The lower link of a palletizing robot swings on the shoulder and carries the elbow. Datum: shoulder axis; x towards the elbow, y forward, z along the axis.

- Reducer output at z = 108: a 110 recess, and six M16 screws on a 140 circle that reach 40 into the link.
- Bearing of 225 x 22 at z = -84 to -62.
- A crank turns inside, from z = -62 to -24. Its six M16 screws, also on a 140 circle, are driven from the reducer's side. Its pin, 270 from the axis and from z = -64 to 25, drives a rod behind the link, whose eye is 90 across.
- A buffer of 40 with an M8 stud, on the link's back at (624, -85), meets this rod at both ends of its travel.
- Elbow at x = 850: two taper bearings of 80 x 20 with 80 x 8 seals outside them, inside a fork 110 wide.
- A 25 mm cable harness climbs inside and leaves rearward below the elbow. Two M5 screws, 40 apart at x = 415, clamp it to the front wall.
- A gauge pin of 10 enters the link at (158, 25), from the reducer's side, when it stands upright.
- At the rear limit a 60 bar, centred at (10, -198), stops the link with 20 kN.
- Loads: 3,900 N m at the shoulder, 39 kN along the link.
- Light; 200 a year.

The link must be light, and hollow for the harness, with two ears that straddle a crank. That is a cored casting, and 200 a year suits sand moulds. A356 aged to T6 keeps the mass down.

Above the crank's slot the shaft is a closed box of about 160 x 195 with walls of 9. There, 3,900 N m bends it at about 11 MPa and 39 kN presses with 6.

The near ear is 38 thick, so the M16 threads get more than two diameters of aluminium. Six holes of 26 beside them let a key reach the crank's screws. The far ear is bored for the large bearing.

The neck narrows towards a head 100 wide, which clears the fork by 5 a side. Two windows open the neck, the rear one for the harness, so its side walls grow to 17. Their rims are rounded against chafing. A lug on the back meets the stop bar.

The model, in FreeCAD:

```python
"""Lower arm."""

import math
import FreeCAD as App
import Part
from FreeCAD import Vector

LOWER_ARM, LOWER_ANGLE = 850, 73
CRANK_ANGLE = 30
DRAFT = 1.5
BLEND = 3
THREAD = {3: (0.5, 2.5, 3.4, 5.5, 2.5), 4: (0.7, 3.3, 4.5, 7, 3), 5: (0.8, 4.2, 5.5, 8.5, 4), 6: (1, 5, 6.6, 10, 5), 8: (1.25, 6.8, 9, 13, 6),
          10: (1.5, 8.5, 11, 16, 8), 12: (1.75, 10.2, 13.5, 18, 10), 16: (2, 14, 17.5, 24, 14)}
SLIP = 0.04
N7 = -0.04
GAUGE = 10  # holes that a gauge pin finds in line when an axis stands at its zero
OUTPUT_X = 108
CARRIER_PCD = 140
CARRIER_PILOT = 110
LOWER_SIDE = [(0, -122), (250, -93, 2000), (660, -86, 100), (LOWER_ARM, -52), (LOWER_ARM, 56), (765, 85, 300), (650, 102, 300), (170, 107, 1500), (0, 122)]
LOWER_HALF = [(0, 93), (250, 83, 2000), (635, 75, 25), (660, 50, 15), (LOWER_ARM, 48)]
ROOM_SIDE = [(-175, -131), (250, -84, 2000), (555, -79, 60), (605, -67, 60), (660, -67, 100), (790, -46), (790, 60), (655, 84, 100), (610, 93, 100), (170, 98, 1500), (-175, 128)]
ROOM_HALF = [(-175, 91), (250, 74, 2000), (612, 66, 20), (655, 33, 20), (790, 32)]  # walls of 9 in the shaft and 17 in the neck
EAR_R, EAR_TAPER, FAR_EAR, NEAR_EAR, HEAD_R, HEAD_HALF, ARM_BLEND = 132, 100, (-95, -62), 70, 60, 50, 8
ZERO_MARK = (158, 25)
NECK_WINDOW_X, NECK_WINDOW_L, NECK_WINDOWS = 735, 96, {1: 56, -1: 44}  # widths of the front one, and of the harness's way out at the back
BACK_STOP = [(-55, 38, 138, NEAR_EAR + 1, 104), (-214, 42, 72, NEAR_EAR + 4, 100)]  # root and tip of the lug that meets the stop bar
BUFFER_X = 624
BUFFER_Y = -85
BUFFER_D = 40
CLAMP_X = 415
CLAMP_Y = (91, 102)
CLAMP_SEAT = 17
CLAMP_SCREWS = [(0, -20), (0, 20)]
HEAVY_PIN = (66, 38, 52)
ELBOW_SHAFT_D = 60
BEARINGS = {"6205": (25, 52, 15, 33.6, 33.6), "5006": (30, 55, 34, 40, 40), "32010": (50, 80, 20, 62, 69), "32006": (30, 55, 17, 40, 46), "61836": (180, 225, 22, 194, 194),
            "61816": (80, 100, 10, 87, 87)}
TAPERS = {"32010": (73, 57, ELBOW_SHAFT_D, 8), "32006": (49, 35, HEAVY_PIN[1], 7)}  # the housing's shoulder, the spacer, and the seal's shaft and width
XY, XZ = App.Rotation(), App.Rotation(Vector(1, 0, 0), 90)
UP, DOWN = Vector(0, 0, 1), Vector(0, 0, -1)
FRONT, BACK = Vector(0, 1, 0), Vector(0, -1, 0)


def polar(radius, angle):
    return radius * math.cos(math.radians(angle)), radius * math.sin(math.radians(angle))


def ring(pcd, count, first=0):
    return [polar(pcd / 2, first + 360 * k / count) for k in range(count)]


def outline(points, height=0, plane=XY):
    """A wire through corners (x, y), or (x, y, radius) where they are rounded."""
    corners = []
    for k, (x, y, *radius) in enumerate(points):
        here = Vector(x, y, height)
        corner = [here]
        if radius:
            r = radius[0]
            last, following = points[k - 1], points[(k + 1) % len(points)]
            before = (Vector(last[0], last[1], height) - here).normalize()
            after = (Vector(following[0], following[1], height) - here).normalize()
            half = before.getAngle(after) / 2
            inwards = (before + after).normalize()
            corner = [here + before * (r / math.tan(half)), here + inwards * (r / math.sin(half) - r), here + after * (r / math.tan(half))]
        corners.append([plane.multVec(p) for p in corner])
    edges = []
    for k, corner in enumerate(corners):
        if len(corner) == 3:
            edges.append(Part.Arc(*corner).toShape())
        edges.append(Part.makeLine(corner[-1], corners[(k + 1) % len(corners)][0]))
    return Part.Wire(edges)


def inset(points, distance):
    """The corners of a clockwise outline, moved inwards."""
    moved = []
    for k, (x, y, *radius) in enumerate(points):
        last, following = points[k - 1], points[(k + 1) % len(points)]
        a = Vector(x - last[0], y - last[1], 0).normalize()
        b = Vector(following[0] - x, following[1] - y, 0).normalize()
        shift = distance / (1 + a.dot(b))
        turn = a.x * b.y - a.y * b.x
        moved.append((x + (a.y + b.y) * shift, y - (a.x + b.x) * shift, *[r + math.copysign(distance, turn) for r in radius]))
    return moved


def panel(width, height, radius, centre=(0, 0)):
    return [(centre[0] + i * width / 2, centre[1] + j * height / 2, radius) for i, j in ((-1, -1), (1, -1), (1, 1), (-1, 1))]


def prism(points, start, end, plane=XY):
    """Extrudes an outline from one height over the plane to another."""
    return Part.Face(outline(points, start, plane)).extrude(plane.multVec(Vector(0, 0, end - start)))


def both_sides(half):
    return [*half, *[(x, -z, *radius) for x, z, *radius in half[::-1]]]


def drafted(points, height):
    """A cast prism that narrows both ways from its parting."""
    narrow = inset(points, height * math.tan(math.radians(DRAFT)))
    return Part.makeLoft([outline(narrow, -height, XZ), outline(points, 0, XZ), outline(narrow, height, XZ)], True, True)


def middle(edge):
    return edge.valueAt((edge.FirstParameter + edge.LastParameter) / 2)


def heading(edge):
    """An edge's direction at its middle."""
    way = edge.tangentAt((edge.FirstParameter + edge.LastParameter) / 2)
    return way * -1 if edge.Orientation == "Reversed" else way


def creases(shape, inside):
    """A shape's sharp inside corners, or its sharp outside edges."""
    sides = {}
    for face in shape.Faces:
        surface = face.Surface
        for edge in face.Edges:
            if not edge.Degenerated:
                u, v = surface.parameter(middle(edge))
                sides.setdefault(edge.hashCode(), []).append((edge, face.normalAt(u, v)))
    found = []
    for side in sides.values():
        if len(side) == 2:
            (edge, first), (_, second) = side
            if first.cross(second).dot(heading(edge)) * (-1 if inside else 1) > 0.1:
                found.append(edge)
    return found


def blend(part, radius=BLEND):
    """Rounds a casting's inside corners."""
    return part.makeFillet(radius, creases(part, True))


def pad(diameter, point, out):
    """The sand of a round pocket, drafted and with round edges."""
    sand = Part.makeCone(diameter / 2 - 10 * math.tan(math.radians(DRAFT)), diameter / 2, 10, point, out)
    return sand.makeFillet(BLEND, creases(sand, False))


def hole(point, way, diameter, depth):
    return Part.makeCylinder(diameter / 2, depth, point, way)


def seat(point, way, diameter, depth, lead=1):
    """A bore with a lead-in chamfer."""
    return hole(point, way, diameter, depth).fuse(Part.makeCone(diameter / 2 + lead, diameter / 2, lead, point, way))


def faced(centre, diameter, low, high):
    """Takes both ends of a cast boss down to size."""
    return [hole(Vector(*centre, low), DOWN, diameter, 20), hole(Vector(*centre, high), UP, diameter, 20)]


def grease_way(point, way, depth):
    return [hole(point, way, 6, 9), hole(point, way, THREAD[6][1], depth)]


ARM_PHASE = CRANK_ANGLE - LOWER_ANGLE
HUB_ACCESS, HUB_ACCESS_D = ring(CARRIER_PCD, 6, 30 + ARM_PHASE), 26
ARM_SCREWS = ring(CARRIER_PCD, 6, ARM_PHASE)
CLAMP_OUT = [Vector(CLAMP_X + x, CLAMP_Y[1], -z) for x, z in CLAMP_SCREWS]
BUFFER_AT = Vector(BUFFER_X, BUFFER_Y, 0)
HEAD_NIPPLE = Vector(LOWER_ARM, 0, 0) + Vector(*polar(HEAD_R, 60), 0)
NEAR_PAD = [(0, 0, EAR_R), (118, 0, 60)]
ARM_TOOLING = [(x, y) for x in (205, 590) for y in (-50, 70)]  # drilled to screw the casting to the mill's table, and filled before it is painted


def near_tongue(low, high):
    """The part of the near pad that reaches out from the ear, between the tangents of its circles."""
    (_, _, ear_r), (x, _, r) = NEAR_PAD
    angle = math.degrees(math.acos((ear_r - r) / x))
    centre = Vector(x, 0, low)
    a, d = [Vector(*polar(ear_r, turn), low) for turn in (-angle, angle)]
    b, c = [centre + Vector(*polar(r, turn), 0) for turn in (-angle, angle)]
    wire = Part.Wire([Part.makeLine(a, b), Part.Arc(b, centre + Vector(r, 0, 0), c).toShape(), Part.makeLine(c, d), Part.makeLine(d, a)])
    return Part.Face(wire).extrude(Vector(0, 0, high - low))


def lower_arm_skin():
    """Its foot and its head are left wide, and are faced afterwards."""
    skin = drafted(both_sides(LOWER_HALF), EAR_R).common(prism(LOWER_SIDE, -OUTPUT_X, OUTPUT_X))
    skin = skin.makeFillet(14, [edge for edge in creases(skin, False) if 5 < middle(edge).x < LOWER_ARM - 5])
    head_end = HEAD_HALF + 2 * ARM_BLEND
    low, high = FAR_EAR[0] - 2 * ARM_BLEND, OUTPUT_X + 2 * ARM_BLEND
    skin = skin.fuse(Part.makeCylinder(HEAD_R, 2 * head_end, Vector(LOWER_ARM, 0, -head_end)))
    skin = skin.fuse(Part.makeCylinder(EAR_R, high - low, Vector(0, 0, low)))
    skin = skin.fuse(near_tongue(NEAR_EAR - 20, high))
    skin = blend(skin, ARM_BLEND)
    lug = Part.makeLoft([outline(panel(x1 - x0, z1 - z0, 5, ((x0 + x1) / 2, (z0 + z1) / 2)), -y, XZ) for y, x0, x1, z0, z1 in BACK_STOP], True, True)
    return blend(skin.fuse(lug), 6)


def lower_arm_room():
    """The core: the hollow of the shaft, the fork for the crank, and the windows."""
    far, end = FAR_EAR[1], ROOM_HALF[0][0]
    room = drafted(both_sides(ROOM_HALF), EAR_R).common(prism(ROOM_SIDE, -OUTPUT_X, OUTPUT_X))
    for z, out in ((far, -1), (NEAR_EAR, 1)):  # the ears taper into the side walls
        room = room.cut(prism([(end, z), (EAR_R, z, 40), (EAR_R + EAR_TAPER, z + 30 * out), (end, 120 * out)], -165, 165, XZ))
    room = room.makeFillet(40, [edge for edge in creases(room, False) if 0 < middle(edge).x < CLAMP_X and abs(heading(edge).y) > 0.9])
    room = room.makeFillet(10, [edge for edge in creases(room, False) if middle(edge).x > end + 5])
    room = room.cut(prism(panel(34, 76, 8, (CLAMP_X, 0)), -CLAMP_Y[0], -CLAMP_Y[0] - 12, XZ))
    room = room.makeFillet(BLEND, [edge for edge in creases(room, False) if abs(middle(edge).x - CLAMP_X) < 18 and middle(edge).y > CLAMP_Y[0]])
    openings = [
        prism([(end, far), (22, far, 12), (22, 28, 12), (-62, NEAR_EAR, 30), (end, NEAR_EAR)], -165, 0, XZ),
        prism([(end, far), (EAR_R, far, 40), (190, -68, 40), (355, -68, 25), (355, 30, 25), (140, 30, 30), (100, NEAR_EAR, 30), (end, NEAR_EAR)], 0, 165, XZ),
    ]
    for side, width in NECK_WINDOWS.items():
        openings.append(prism(panel(NECK_WINDOW_L, width, width / 2 - 2, (NECK_WINDOW_X, 0)), -30 * side, -130 * side, XZ))
    for opening in openings:
        room = room.fuse(opening).removeSplitter()
    return room


def lower_arm_body():
    in_window = lambda point: abs(point.x - NECK_WINDOW_X) < NECK_WINDOW_L / 2 + 1 and abs(point.z) < NECK_WINDOWS[1] / 2 + 1
    seats = [pad(BUFFER_D + 8, BUFFER_AT, BACK)] + [pad(CLAMP_SEAT, screw, FRONT) for screw in CLAMP_OUT]
    part = lower_arm_skin().cut(lower_arm_room())
    for sand in seats:
        part = part.cut(sand)
    return part.makeFillet(5, [edge for edge in creases(part, False) if in_window(middle(edge))])  # no edge chafes the harness


def taper_depth(name):
    """From the housing's face, past the seal, to the outer end of a taper bearing."""
    return TAPERS[name][3] + 1


def taper_seats(centre, low, high, name):
    """Seats for a pair of taper bearings, back to back against a shoulder, and for their seals."""
    _, outside, width, *_ = BEARINGS[name]
    return [
        seat(Vector(*centre, high), DOWN, outside + N7, width + taper_depth(name)),
        seat(Vector(*centre, low), UP, outside + N7, width + taper_depth(name)),
        hole(Vector(*centre, high), DOWN, TAPERS[name][0], high - low),
    ]


arm = lower_arm_body()
for tool in faced((0, 0), 4 * EAR_R, FAR_EAR[0], OUTPUT_X) + faced((LOWER_ARM, 0), 2 * (HEAD_R + ARM_BLEND), -HEAD_HALF, HEAD_HALF):
    arm = arm.cut(tool)

pilot = Part.makeCylinder((CARRIER_PILOT - SLIP) / 2, 5, Vector(0, 0, OUTPUT_X))
pilot = pilot.makeChamfer(1, [edge for edge in pilot.Edges if edge.CenterOfMass.z > OUTPUT_X + 4])
arm = arm.fuse(pilot)

tools = [hole(Vector(0, 0, OUTPUT_X + 5), DOWN, 70, OUTPUT_X + 5 - NEAR_EAR)]
tools += [hole(Vector(x, y, OUTPUT_X), DOWN, 16, OUTPUT_X - NEAR_EAR) for x, y in ARM_SCREWS]
tools += [hole(Vector(x, y, OUTPUT_X), DOWN, HUB_ACCESS_D, OUTPUT_X - NEAR_EAR) for x, y in HUB_ACCESS]  # for the crank's screws
tools.append(hole(Vector(*ZERO_MARK, OUTPUT_X), DOWN, GAUGE, 16))
tools += [hole(Vector(x, y, OUTPUT_X), DOWN, 6, 2 * OUTPUT_X) for x, y in ARM_TOOLING]
tools.append(seat(Vector(0, 0, FAR_EAR[0]), UP, BEARINGS["61836"][1] + N7, FAR_EAR[1] - FAR_EAR[0] + 1))
tools.append(hole(BUFFER_AT, FRONT, 8, 22))
tools += [hole(screw, BACK, THREAD[5][2], CLAMP_Y[1] - CLAMP_Y[0]) for screw in CLAMP_OUT]
tools += taper_seats((LOWER_ARM, 0), -HEAD_HALF, HEAD_HALF, "32010")
tools += grease_way(HEAD_NIPPLE, Vector(LOWER_ARM, 0, 0) - HEAD_NIPPLE, HEAD_R)
for tool in tools:
    arm = arm.cut(tool)

result = arm
Part.show(result)
```
